Please design the folding blade for the two-bladed rotors that turn anticlockwise, seen from above.

The blade swings on a fixed upright steel bush, 7.97 mm in diameter, 38 mm from the rotor's axis. Its tip runs at 381 mm. Between the washers above and below there is 10 mm for the root. A post on the hub, 18 mm wide with 3 mm corners, ends 12.4 mm from the bush's centre; the blade's flank must meet it 3.5 degrees past square, on either side.

Each blade lifts 31 N in hover at 2,700 rpm and at most 74 N at 4,000 rpm, the top speed. It works outdoors in sun and spray, and the two blades of a rotor must match closely in mass. 1,600 a year.

Matching mass and a twisted surface at 1,600 a year point to injection moulding, in PA6-GF30 for stiffness.

A pair lifting 62 N over a 762 mm disc pushes air down at about 7.5 m/s. A pitch of 228.6 mm moves 10.3 m/s at 2,700 rpm, which leaves the blade an angle to lift with. The twist falls from 18 degrees inboard to 5.5 at the tip. The chord is 62 mm at its widest and 11 at the tip.

The root is 10 mm deep, with an 8.2 mm eye and flanks 12 mm from its centre, which meet the post. A blade of about 65 g, centred near 168 mm from the rotor's axis, pulls 0.065 x 419² x 0.168 = 1.9 kN at top speed, or 24 MPa of bearing pressure in the eye. Lift bends the root too, and that is to be tested.

So deep a root would sink if solid. Narrow grooves from below part it into ribs along the pull, under a 3 mm skin, and run out into the blade.

The model, in build123d:

```python
"""Blade CCW. The origin is on the bush's axis, 38 mm from the rotor's, midway up the root. x runs to the tip, z points up, and the +y edge leads."""

import math
from functools import cache
from build123d import *

PROP_D = 762
PROP_PITCH = 228.6
PIVOT = 38
PIVOT_D = 8
ROOT_T = 10
ROOT_R = 12
ROOT_L = 12
BLADE_L = PROP_D / 2 - PIVOT
CAMBER, CAMBER_SPAN = 0.065, (20, 56)  # arch per chord, and the spans between which it comes in: a rotor lifts 6.4 kg at 2700 rpm and 14.5 kg at 4000
MOST_TWIST, NOSE_RISE, NOSE = 18, 4, 0.4  # the round nose joins the faces where they are this share of the thickness apart
BLADE_ROWS = [(8, 11, -11, 9.6, 7.5), (20, 11.5, -12, 9.6, 5.5), (36, 14, -22, 8, 2), (56, 18, -36, 5.6, 1), (80, 21, -41, 4.4, 0.8), (130, 21, -37, 4.2, 0.8),
              (190, 19, -30, 3.6, 0.8), (250, 16, -23, 3, 0.8), (300, 13, -17, 2.6, 0.8), (328, 10, -13, 2.2, 0.8), (338, 8, -11, 2, 0.8), (BLADE_L, 4, -7, 1.8, 0.8)]
ROOT_SKIN, ROOT_RUN_OUT, ROOT_GROOVE, ROOT_RIB_STEP = 3, (56, 100, 3), 1.5, 4.9
ROOT_GROOVES = [(2.5, 33), (1.5, 6), (0.5, 5), (-0.5, 5), (-1.5, 6), (-2.5, 26), (-3.5, 34)]  # place in steps, and the span where it begins
ROOT_PIN, ROOT_PIN_R, ROOT_PINS = 2.4, 8.2, 7
UP = (Align.CENTER, Align.CENTER, Align.MIN)


def cone(at, along, d0, d1, length, mode=Mode.ADD):
    with Locations(Plane(at, z_dir=along)):
        Cone(d0 / 2, d1 / 2, length, align=UP, mode=mode)


def aerofoil(span, lead, trail, thick, land):
    """The round leading edge rises a little near the root and the trailing edge drops from it by the twist, which gives the pitch."""
    grown = min(max((span - CAMBER_SPAN[0]) / (CAMBER_SPAN[1] - CAMBER_SPAN[0]), 0), 1)
    twist = grown * min(math.degrees(math.atan(PROP_PITCH / math.tau / (PIVOT + span))), MOST_TWIST)
    rise, arch, nose = grown * NOSE_RISE, grown * CAMBER * (lead - trail), max(NOSE * thick, land)
    front = lead - nose / 3

    def face(side):
        stations = (0, 0.08, 0.3, 0.65, 1)
        bulge = (0, 0.55, 1, 0.7, 0)
        return [Vector(span, front + (trail - front) * t, rise - (front - trail) * t * math.tan(math.radians(twist)) + 4 * arch * t * (1 - t) + side * (edge + (thick - edge) * b) / 2)
                for t, b in zip(stations, bulge) for edge in [nose + (land - nose) * t]]

    upper, lower = face(1), face(-1)
    return Wire([Edge.make_spline(upper), Edge.make_line(upper[-1], lower[-1]), Edge.make_spline(lower[::-1]), Edge.make_three_point_arc(lower[0], (span, lead, rise), upper[0])])


@cache
def blade_form():
    with BuildPart() as p:
        with BuildSketch():
            Circle(ROOT_R)
            Rectangle(ROOT_L, 2 * ROOT_R, align=(Align.MIN, Align.CENTER))
        extrude(amount=ROOT_T / 2, both=True, taper=2)
        add(Solid.make_loft([aerofoil(*row) for row in BLADE_ROWS]))
        Cylinder(PIVOT_D / 2 + 0.1, ROOT_T, mode=Mode.SUBTRACT)
    return p.part


@cache
def root_coring():
    start, end, dive = ROOT_RUN_OUT
    rows = [(PIVOT_D / 2, *BLADE_ROWS[0][1:]), *(row for row in BLADE_ROWS[1:] if row[0] < 2 * end)]
    under_skin = Solid.make_loft([Pos(0, 0, -ROOT_SKIN - dive * max(row[0] - start, 0) / (end - start)) * aerofoil(*row) for row in rows])
    with BuildPart() as p:
        with BuildSketch(Plane.XY.offset(ROOT_T)):
            for place, begin in ROOT_GROOVES:
                with Locations(((begin + end) / 2, place * ROOT_RIB_STEP)):
                    SlotOverall(end - begin, ROOT_GROOVE - 0.25)
        extrude(amount=-2.5 * ROOT_T, taper=-0.6)
        add(under_skin, mode=Mode.INTERSECT)
        with PolarLocations(ROOT_PIN_R, ROOT_PINS, 69, 259):
            cone((0, 0, ROOT_T / 2 - ROOT_SKIN), (0, 0, -1), ROOT_PIN, ROOT_PIN + 0.2, ROOT_T - ROOT_SKIN)
    return p.part


hand = 1

form, coring = blade_form(), root_coring()
with BuildPart() as p:
    add(form)
    add(coring, mode=Mode.SUBTRACT)
    if hand < 0:
        mirror(about=Plane.XZ, mode=Mode.REPLACE)

result = p.part
```
